Behind the low-voltage room of a roadside substation, the cabinet's back must be closed between the transformer tank's opening and the door in the right-hand end. All lengths start at the rear right corner, heights at the top of the plinth under the cabinet.

- The wall fills heights 50 to 1750.
- Along the back, the tank's opening begins at 976 mm. Five M8 bolts at 961 mm, heights 190 to 1310, hold the tank. They may be 4 mm out of place.
- Round the corner, the end doorway begins at 45 mm, between heights 90 and 1710. Its seal presses on an edge 15 mm outside the end face.
- That door's hinges take M5 screws at 13 mm, 21 mm either side of heights 270 and 1530. A 20 m/s gust loads the door with 311 N.
- A partition meets the inside at 441 mm. The room to be aired lies beyond it.
- Hot cooling fins stand outside, from 790 mm onward.
- Driving rain must stay out. Yearly need: 300.

This wall has to seal a corner, carry a door and let the low-voltage room breathe without drawing on the tank's hot fins.

The air openings can only lie between the partition at 441 mm and the fins at 790 mm. I centre them 700 mm from the corner. The louvres are 100 mm long and end at 750, which leaves 40 mm beside the fins. There are 20 in a low bank and 20 in a high one, so warm air leaves above and cooler air enters below. Their hoods open downward against rain.

The sheet is 2 mm DC01, punched on a turret press and folded. It turns the corner in one piece, so there is no seam there to seal. At the doorway a second fold makes the 15 mm outward lip for the door's seal, trimmed at both ends for the sill and the head rail.

Holes of 16 mm give the five M8 bolts 4 mm of play each way. The hinge screws have 5.5 mm holes.

The model, in build123d:

```python
"""Rear panel. From the cabinet's rear right corner."""

from build123d import *

RIGHT = (1, 0, 0)
LEFT = (-1, 0, 0)
BACK = (0, 1, 0)
FRONT = (0, -1, 0)
UP = (0, 0, 1)
SIDES = (-1, 1)


def row(count, pitch, middle=0):
    return [middle + (i - (count - 1) / 2) * pitch for i in range(count)]


CLEAR = {4: 4.5, 5: 5.5, 6: 6.6, 8: 9, 10: 11, 12: 13.5, 20: 21}
WIDE_HOLE = 16
LENGTH, DEPTH, EAVES = 2300, 800, 1750
T = 2  # sheet, and its inside bend radius
BEND = 2 * T
BASE_H = 50
RAIL_H, LIP = 40, 15
SILL, HEAD = BASE_H + RAIL_H, EAVES - RAIL_H
HV_OPENING, LV_OPENING, END_OPENING = (45, 540), (620, 1815), (45, 755)
LV_MID = sum(LV_OPENING) / 2
LOUVRE_L, LOUVRE_W, LOUVRE_H, LOUVRE_PITCH, LOUVRES = 100, 12.5, 8, 22, 20
LOUVRE_BANK_Z = (210, 1158)
REAR_LOUVRE_X = 1600
DOOR_LAP = 20
LEAF_GAP = 3
LOCK_EDGE = 90
DOORS = {  # left edge, right edge, side of the hinges, lock from the free edge
    "HV": (HV_OPENING[0] - DOOR_LAP, HV_OPENING[1] + DOOR_LAP, -1, LOCK_EDGE),
    "Passive": (LV_OPENING[0] - DOOR_LAP, LV_MID - LEAF_GAP / 2, -1, None),
    "LV": (LV_MID + LEAF_GAP / 2, LV_OPENING[1] + DOOR_LAP, 1, LOCK_EDGE),
    "End": (END_OPENING[0] - DOOR_LAP, END_OPENING[1] + DOOR_LAP, 1, LOCK_EDGE),
}
HINGE_OUT = 12
HINGE_Z = (270, 1530)
HINGE_SCREW = 21
TANK_X = 700
THROAT_W, THROAT_Z = 1248, (126, 1374)  # the clear opening to the cabinet
THROAT_X = (TANK_X - THROAT_W / 2, TANK_X + THROAT_W / 2)
THROAT_BOLT = 15
THROAT_MID, THROAT_BOLTS = sum(THROAT_Z) / 2, row(5, 280)


def outline(points):
    """A sketch through corners (u, v) or (u, v, radius)."""
    with BuildSketch() as sketch:
        Polygon(*[p[:2] for p in points], align=None)
        for u, v, radius in (p for p in points if len(p) == 3):
            fillet(sketch.vertices().sort_by_distance((u, v, 0))[0], radius)
    return sketch.sketch


def folded(path, t=T, radius=None):
    """The section of a bent sheet: path runs along one face, and the metal lies to its left. A corner may name its own inside radius."""
    points, radii = [Vector(p[:2]) for p in path], [p[2] if len(p) == 3 else radius or t for p in path]
    ways = [(b - a).normalized() for a, b in zip(points, points[1:])]
    near, far = [], []
    for point, r, before, after in zip(points, radii, [ways[0], *ways], [*ways, ways[-1]]):
        across = point + Vector(0, 0, 1).cross(before + after) * (t / (1 + before.dot(after)))
        turn = before.cross(after).Z
        inner, outer = ((r,), (r + t,)) if abs(turn) > 1e-6 else ((), ())
        near.append((point.X, point.Y, *(outer if turn > 0 else inner)))
        far.append((across.X, across.Y, *(inner if turn > 0 else outer)))
    return outline(near + far[::-1])


def prism(sketch, axis, ends, mode=Mode.ADD):
    """Extrudes a sketch between two coordinates of an axis. Its u and v are y, z (X), x, z (Y) or x, y (Z)."""
    plane, way = {"X": (Plane.YZ, RIGHT), "Y": (Plane.XZ, BACK), "Z": (Plane.XY, UP)}[axis]
    extrude(Pos(Vector(way) * min(ends)) * (plane * sketch), amount=max(ends) - min(ends), dir=way, mode=mode)


def block(xs, ys, zs, mode=Mode.ADD):
    with Locations((min(xs), min(ys), min(zs))):
        Box(max(xs) - min(xs), max(ys) - min(ys), max(zs) - min(zs), align=Align.MIN, mode=mode)


def pocket(xs, ys, zs):
    block(xs, ys, zs, Mode.SUBTRACT)


def bosses(points, way, d, length, mode=Mode.ADD):
    with Locations(*[Plane(p, z_dir=way) for p in points]):
        Cylinder(d / 2, length, align=(Align.CENTER, Align.CENTER, Align.MIN), mode=mode)


def drill(points, way, d, depth):
    bosses(points, way, d, depth, Mode.SUBTRACT)


def louvre_hood():
    """The form of one louvre on y = 0: it stands out toward -y and opens downward."""
    half = LOUVRE_L / 2
    with BuildPart() as hood:
        prism(outline([(0, 0), (0, LOUVRE_W), (-LOUVRE_H, 0)]), "X", (-half, half))
        prism(outline([(-half, 0), (LOUVRE_H - half, -LOUVRE_H), (half - LOUVRE_H, -LOUVRE_H), (half, 0)]), "Z", (0, LOUVRE_W), Mode.INTERSECT)
    return hood.part


def louvre_banks(face):
    """Forms the lower and the upper bank in a wall whose outside is y = 0 of face."""
    hood, heights = louvre_hood(), [z + i * LOUVRE_PITCH for z in LOUVRE_BANK_Z for i in range(LOUVRES)]
    for depth, mode in ((0, Mode.ADD), (T, Mode.SUBTRACT)):
        with Locations(*[face * Pos(0, depth, z) for z in heights]):
            add(hood, mode=mode)


def trim_lip(xs, ys):
    """Ends an upright rain lip where the sill and the head rail meet it."""
    pocket(xs, ys, (BASE_H, SILL - BEND))
    pocket(xs, ys, (HEAD + BEND, EAVES))


def hinge_holes(x, y, way):
    drill([(x, y, z + s * HINGE_SCREW) for z in HINGE_Z for s in SIDES], way, CLEAR[5], T)


def hinge_x(door):
    left, right, hand, _ = DOORS[door]
    return (right if hand > 0 else left) + hand * HINGE_OUT


jamb, edge = END_OPENING[1] - DEPTH, THROAT_X[1] - LENGTH
with BuildPart() as part:
    prism(folded([(LIP, jamb + T), (0, jamb + T), (0, 0), (edge, 0)]), "Z", (BASE_H, EAVES))
    trim_lip((-T, LIP), (jamb, jamb + BEND))
    louvre_banks(Pos(REAR_LOUVRE_X - LENGTH, 0) * Rot(0, 0, 180))
    hinge_holes(0, hinge_x("End") - DEPTH, LEFT)
    drill([(edge + THROAT_BOLT, 0, THROAT_MID + z) for z in THROAT_BOLTS], FRONT, WIDE_HOLE, T)

result = part.part
```
